Behind a crawler frame, a box protects a hydraulic motor and its hoses from stones and mud. This part is the box's outer wall. Measured from the drive axis, x rearward and z up:

- It joins two upright plates, whose facing sides are 104 mm apart.
- Both plates have corners at (-295, -165), (66, -160), (160, -66), (160, 66), (66, 160), (-173, 160) and (-318, 100).
- The front side, between the last corner and the first, is closed by the frame's end plate, to which this part is also joined.
- The wall must lie within the plates' outline and help to hold the outboard plate, which carries the drive, against steering loads.
- Washing water and leaked oil must not collect inside.

The need is 300 a year.

The wall has six flats. Cut separately, they would need five more corner welds, each a possible leak and a source of distortion. I fold them from one strip of S355, 104 mm wide and 6 mm thick, with five bends of 8 mm inside radius. Laser cutting and a press brake need no special tooling.

The strip's outer face follows the plates' outline, so both long edges can be welded to them. Its two ends meet the frame's end plate and close the box.

The floor already falls 5 mm toward the front. A 12 mm drain hole therefore goes near that low end, 60 mm from the edge, where it stays clear of the end weld. Between the hole and the end plate a film remains, at most 0.75 mm deep and about 2 cm³.

The model, in OpenSCAD:

```openscad
// Housing band. Both its ends are welded to the closing plate, which is the frame's end plate.
//
// Drawn about the drive axis: x is rearward, y is up (the brief's z), and z runs across the strip from its middle.

$fn = 96;
eps = 0.01;

TRACK_PITCH = 72.5;
CORD_H = 60;
TRACK_H = 100;
SPROCKET_TEETH = 23;
PITCH_R = SPROCKET_TEETH * TRACK_PITCH / (2 * PI);
SPROCKET_X = 1203;
SPROCKET_Z = TRACK_H - CORD_H + PITCH_R;
REAR_X = 892;             // the beam's end, at the closing plate's lower edge
REAR_LEAN = 5;
CLOSING_LOW = 138;
SHEET_BEND_R = 8;
CLOSING_T = 16;
DRIVE_PLATE_T = 25;
DRIVE_FACE_Y = -50;
DRIVE_SEAT_DEPTH = 2;
DRIVE_PLATE_Y = DRIVE_FACE_Y + DRIVE_SEAT_DEPTH - DRIVE_PLATE_T / 2;
HOUSING_FLATS = 320;
ROOF_KINK_X = 1030;
ROOF_FRONT_Z = 405;
HOUSING_Y = -187;
BAND_T = 6;
RIM_T = 10;
DRAIN_D = 12;             // the housing's floor falls forward to a drain hole
DRAIN_AT = 60;
FLOOR_FALL = 5;
BAND_W = DRIVE_PLATE_Y - DRIVE_PLATE_T / 2 - HOUSING_Y - RIM_T;

// The direction from a to b, and a direction's left-hand normal.
function way(a, b) = (b - a) / norm(b - a);
function left(v) = [-v.y, v.x];

// The arc of radius r about the centre of a left-hand bend at corner p.
function bend(before, p, after, centre_depth, r) =
    let (
        a = way(before, p),
        b = way(p, after),
        centre = p + left(a + b) * centre_depth / (1 + a * b),
        start = atan2(a.y, a.x) - 90,
        turn = acos(a * b),
        steps = ceil(turn / 360 * $fn)
    )
    [for (i = [0:steps]) centre + r * [cos(start + turn * i / steps), sin(start + turn * i / steps)]];

// One face of a bent sheet, at a depth below its outer face.
function sheet_face(outside, t, depth) =
    let (last = len(outside) - 1)
    [
        outside[0] + left(way(outside[0], outside[1])) * depth,
        for (k = [1:last - 1])
            each bend(outside[k - 1], outside[k], outside[k + 1], SHEET_BEND_R + t, SHEET_BEND_R + t - depth),
        outside[last] + left(way(outside[last - 1], outside[last])) * depth
    ];

// The section of a sheet that is bent to the left along its outer face.
module bent_strip(outside, t) {
    inside = sheet_face(outside, t, t);
    polygon(concat(
        sheet_face(outside, t, 0),
        [for (i = [len(inside) - 1:-1:0]) inside[i]]
    ));
}

// The leaning rear end of the beam at height z.
function rear_x(z, behind = 0) =
    REAR_X - (z - CLOSING_LOW) * tan(REAR_LEAN) + behind / cos(REAR_LEAN);

function front(z) = [rear_x(SPROCKET_Z + z, CLOSING_T) - SPROCKET_X, z];

// The motor housing from the side, about the drive's axis, from its lower front corner round to the upper one.
flat = HOUSING_FLATS / 2;
facet = HOUSING_FLATS / 2 * tan(22.5);
HOUSING = [
    front(-flat - FLOOR_FALL),
    [facet, -flat],
    [flat, -facet],
    [flat, facet],
    [facet, flat],
    [ROOF_KINK_X - SPROCKET_X, flat],
    front(ROOF_FRONT_Z - SPROCKET_Z)
];
FLOOR_WAY = way(HOUSING[0], HOUSING[1]);

difference() {
    linear_extrude(height = BAND_W, center = true)
        bent_strip(HOUSING, BAND_T);

    translate(HOUSING[0] + FLOOR_WAY * DRAIN_AT)
        rotate([0, 0, atan2(FLOOR_WAY.y, FLOOR_WAY.x)])
            rotate([-90, 0, 0])
                translate([0, 0, -eps])
                    cylinder(d = DRAIN_D, h = BAND_T + 2 * eps);
}
```
